- Holds one end bearing of a worm in a gearbox wall, and carries a hydraulic motor or a tool socket outside.
- Datum: the wall's outer face; outward is positive. The wall is 25 mm thick, with a 140 mm bore and eight M8 threads on 180 mm.
- Shims, 1 mm in all, lie on the wall and set the bearings' play.
- Bearing cup: 110 mm outside, from -100 to -71. It pushes outward with 21.5 kN, 37 kN at peak.
- Motor: face at +46, 100 mm pilot, four M12 screws on 132 mm, 190 N m. A 60 mm coupling turns inside.
- Oil inside, sea outside at nearly equal pressure.
- 4 a year.

The bearing sits deep inside the wall while the motor stands outside, so the part is a flanged sleeve that joins the two on one axis. It is turned from S355, and the bearing seat is ground.

The sleeve is 139.9 mm outside and reaches 101 mm inward from its flange. It leaves about 15 mm of wall round the cup. Behind the cup the bore drops to 100 mm. That shoulder takes the worm's thrust, and the same bore serves as the motor's pilot and clears the coupling by 20 mm all round.

The flange is 200 × 22 mm. Its eight M8 screws share the 37 kN peak, 4.6 kN each. A 160 mm boss brings the motor's face to 45 mm from the flange's inner face, and boss and flange together give depth for the M12 threads. An O-ring groove lies near the middle of the gearbox wall, so it still seals whichever shims are fitted.

The model, in build123d:

```python
"""Bearing cartridge. Z points outward from the flange's inner face, which the shims hold 1 mm outside the wall's outer face."""

import math
from build123d import *

PITCH = {3: 0.5, 5: 0.8, 6: 1, 8: 1.25, 10: 1.5, 12: 1.75, 16: 2, 20: 2.5, 24: 3, 36: 4}
CORE = {3: 2.5, 5: 4.2, 6: 5, 8: 6.8, 10: 8.5, 12: 10.2, 16: 14, 20: 17.5, 24: 21, 36: 32}
CLEAR = {3: 3.2, 6: 6.6, 8: 9, 10: 11, 12: 13.5, 16: 17.5, 20: 22, 36: 39}
SLIP = 0.1
CUP_FIT = 0.04
GROOVE_DEPTH = 3
GROOVE_WIDTH = 5.5
LEAD_IN = (2, 3.5)  # the cone by which an O-ring enters its bore: across and along
HEAD_X = 300
WALL_T = 25
MOTOR_PILOT = 100
MOTOR_FLANGE = 160
WORM_SHOULDER = 200
WORM_BEARING = (50, 110, 29)
CARTRIDGE_D, CARTRIDGE_FLANGE, CARTRIDGE_OUT, SHIM_T = 140, (200, 22), 45, 1  # the shims are chosen for 0.05 to 0.1 of end play in the worm's bearings
CARTRIDGE_X = HEAD_X + SHIM_T
DOWN = (Align.CENTER, Align.CENTER, Align.MAX)
FLIP = Rot(180, 0, 0)


def polar(r, degrees):
    return r * math.cos(math.radians(degrees)), r * math.sin(math.radians(degrees))


def ring(pcd, count, start=0):
    return [polar(pcd / 2, start + 360 * k / count) for k in range(count)]


def on(points, z, way=1):
    """Places on a face at height z that looks up (1) or down (-1)."""
    return [Pos(x, y, z) if way > 0 else Pos(x, y, z) * FLIP for x, y in points]


MOTOR_SCREWS = ring(132, 4, 45)
CARTRIDGE_SCREWS = ring(180, 8, 22.5)


def half_section(*points):
    """The sketch of a turned piece from (diameter, z) or (diameter, z, chamfer)."""
    plain, corners = [Vector(p[0] / 2, p[1]) for p in points], []
    for k, point in enumerate(points):
        neighbours = (plain[k - 1], plain[(k + 1) % len(plain)])
        corners += [plain[k] + (n - plain[k]).normalized() * point[2] for n in neighbours] if len(point) > 2 else [plain[k]]
    with BuildSketch(Plane.XZ) as sketch:
        Polygon(*corners, align=None)
    return sketch.sketch


def seal_groove(d, z):
    low, high, floor = z - GROOVE_WIDTH / 2, z + GROOVE_WIDTH / 2, d - 2 * GROOVE_DEPTH
    return (d - SLIP, low), (floor, low), (floor, high), (d - SLIP, high)


def lead_in(d, z, way):
    """The two corners of a bore's mouth at z, from the face inward; the bore runs up (1) or down (-1)."""
    return (d + 2 * LEAD_IN[0], z), (d, z + way * LEAD_IN[1])


def drilled(places, d, depth):
    with Locations(*places):
        Cylinder(d / 2, depth, align=DOWN, mode=Mode.SUBTRACT)


def tapped(places, d, depth, through=False, core_depth=None):
    drilled(places, d, depth)
    if not through:
        drilled(places, CORE[d], core_depth or depth + 3 * PITCH[d])


with BuildPart() as part:
    nose, (flange, t), seat, width = WORM_SHOULDER - CARTRIDGE_X, CARTRIDGE_FLANGE, WORM_BEARING[1] - CUP_FIT, WORM_BEARING[2]
    revolve(half_section((seat, nose, 1), (CARTRIDGE_D - SLIP, nose, 1.5), *seal_groove(CARTRIDGE_D, -WALL_T / 2), (CARTRIDGE_D - SLIP, 0), (flange, 0, 1), (flange, t, 1), (MOTOR_FLANGE, t),
                         (MOTOR_FLANGE, CARTRIDGE_OUT, 1), *lead_in(MOTOR_PILOT, CARTRIDGE_OUT, -1), (MOTOR_PILOT, nose + width), (seat, nose + width)), Axis.Z)
    drilled(on(CARTRIDGE_SCREWS, t), CLEAR[8], t)
    tapped(on(MOTOR_SCREWS, CARTRIDGE_OUT), 12, 24)

result = part.part
```
